At the foot of an electric cylinder, a block holds the ball screw's bearings and closes the barrel. Design it. z = 0 is the top of the plate on which it stands.

- Bearings: a pair 35 mm across, from z = −4 to 18 mm, with a 0.5 mm shim on top. The block and plate nip them.
- The screw above is 20 mm across.
- Barrel: 65 mm square with a 50 mm bore, its end at z = 30 mm, and four M8 threads on a 46.5 mm square. The screws come from under the plate.
- A rubber buffer, 49.7 mm across with a 22 mm bore, rests on the block inside the barrel at z = 34 mm.
- A reducer's round side stands 53 mm from the axis. An M5 jack screw at z = 10.5 mm pushes it away with about 800 N.
- Each stroke displaces 378 cm³ of air, which must leave through a filter.
- Axial load 11.5 kN either way.
- Yearly need: 180.

The screw's pull ends in this block, so bearing seat and barrel spigot must share one axis. It is milled from 6061-T6, 65 mm square to match the barrel and 30 mm high.

From below, a 35 mm seat runs 18.5 mm deep: 18 mm of bearing and the shim. Above it the bore narrows to 29 mm, and that shoulder takes an upward pull at 11.5 kN / 301 mm² = 38 MPa.

On top, a 49.9 mm spigot enters the barrel by 4 mm. A lip 5 mm thick closes the bore to 22 mm. It clears the screw and supports the buffer to its inner edge.

Air leaves through an M5 hole at z = 24.5 mm, where the 29 mm bore is open above the bearings. The jack's M5 thread goes in 10 mm on the same side. Its drill point stops about 1.8 mm short of the bearing seat. Four 9 mm holes let the long M8 screws through to the barrel.

The model, in CadQuery:

```python
"""Bearing block."""

import math
import cadquery as cq

YOKE_H = 58
CASE_Z = YOKE_H
CASE_H = 51
PLATE_Z, PLATE_T = CASE_Z + CASE_H, 16
BLOCK_Z, BLOCK_H = PLATE_Z + PLATE_T, 30
SMALL_BEARING = (15, 35, 11)  # 7202: bore, outside, width
BEARING_SUNK, BEARING_LAND = 4, 29  # the pair stands in the belt plate and pilots the block
SHIM = (25, 35, 0.5)  # DIN 988, picked from 0.3 to 0.9 so that block and plate nip the outer rings by 0.03
BREATHER_Z, BREATHER_THREAD = 24.5, 7  # the air that the rod displaces leaves the block toward the reducer
JACK_Z = 10.5
JACK_THREAD = 10
BLOCK_LIP = 5  # carries the lower buffer
BARREL_W = 65
BARREL_CORNER = 5
TIE = 46.5
TIES = [(x * TIE / 2, y * TIE / 2) for x in (-1, 1) for y in (-1, 1)]
SPIGOT_D, SPIGOT_H = 49.9, 4  # the block's spigot in the barrel
NUT_BUFFER_BORE = 22
SCREW_Z = BLOCK_Z - BEARING_SUNK + 2 * SMALL_BEARING[2]  # its shoulder
SEAT_DEEP = SCREW_Z - BLOCK_Z + SHIM[2]
CLEAR = {3: 3.4, 4: 4.5, 5: 5.5, 6: 6.6, 8: 9}
PITCH = {3: 0.5, 4: 0.7, 5: 0.8, 6: 1, 8: 1.25, 10: 1.5}


def tan(degrees):
    return math.tan(math.radians(degrees))


def core(m):
    return round(m - PITCH[m] + 0.01, 1)


def blind_thread(m, deep):
    """A tapped hole down from z = 0, drilled three pitches deeper."""
    end = deep + 3 * PITCH[m]
    r = core(m) / 2
    return (
        cq.Workplane("XZ")
        .polyline([(0, 0), (m / 2, 0), (m / 2, -deep), (r, -deep), (r, -end), (0, -end - r / tan(70))])
        .close()
        .revolve(360, (0, 0, 0), (0, 1, 0))
    )


block = (
    cq.Workplane("XY")
    .rect(BARREL_W, BARREL_W)
    .extrude(BLOCK_H)
    .edges("|Z")
    .fillet(BARREL_CORNER)
    .faces(">Z")
    .workplane(origin=(0, 0, 0))
    .circle(SPIGOT_D / 2)
    .extrude(SPIGOT_H)
    .faces(">Z")
    .edges()
    .chamfer(0.5)
)

# bearing seat and buffer bore, from below
block = (
    block.faces("<Z")
    .workplane(origin=(0, 0, 0))
    .cboreHole(NUT_BUFFER_BORE, BEARING_LAND, BLOCK_H + SPIGOT_H - BLOCK_LIP)
    .faces("<Z")
    .workplane(origin=(0, 0, 0))
    .circle(SMALL_BEARING[1] / 2)
    .cutBlind(-SEAT_DEEP)
    .faces("<Z")
    .edges(cq.selectors.RadiusNthSelector(-1))
    .chamfer(0.5)
)

block = (
    block.copyWorkplane(cq.Workplane("YZ", origin=(BARREL_W / 2, 0, BREATHER_Z)))
    .cboreHole(core(5), 5, BREATHER_THREAD, depth=BARREL_W / 2)  # M5
    .cut(
        blind_thread(5, JACK_THREAD)
        .rotate((0, 0, 0), (0, 1, 0), 90)
        .translate((BARREL_W / 2, 0, JACK_Z))
    )
    .faces("<Z")
    .workplane(origin=(0, 0, 0))
    .pushPoints(TIES)
    .hole(CLEAR[8])
)

result = block
```
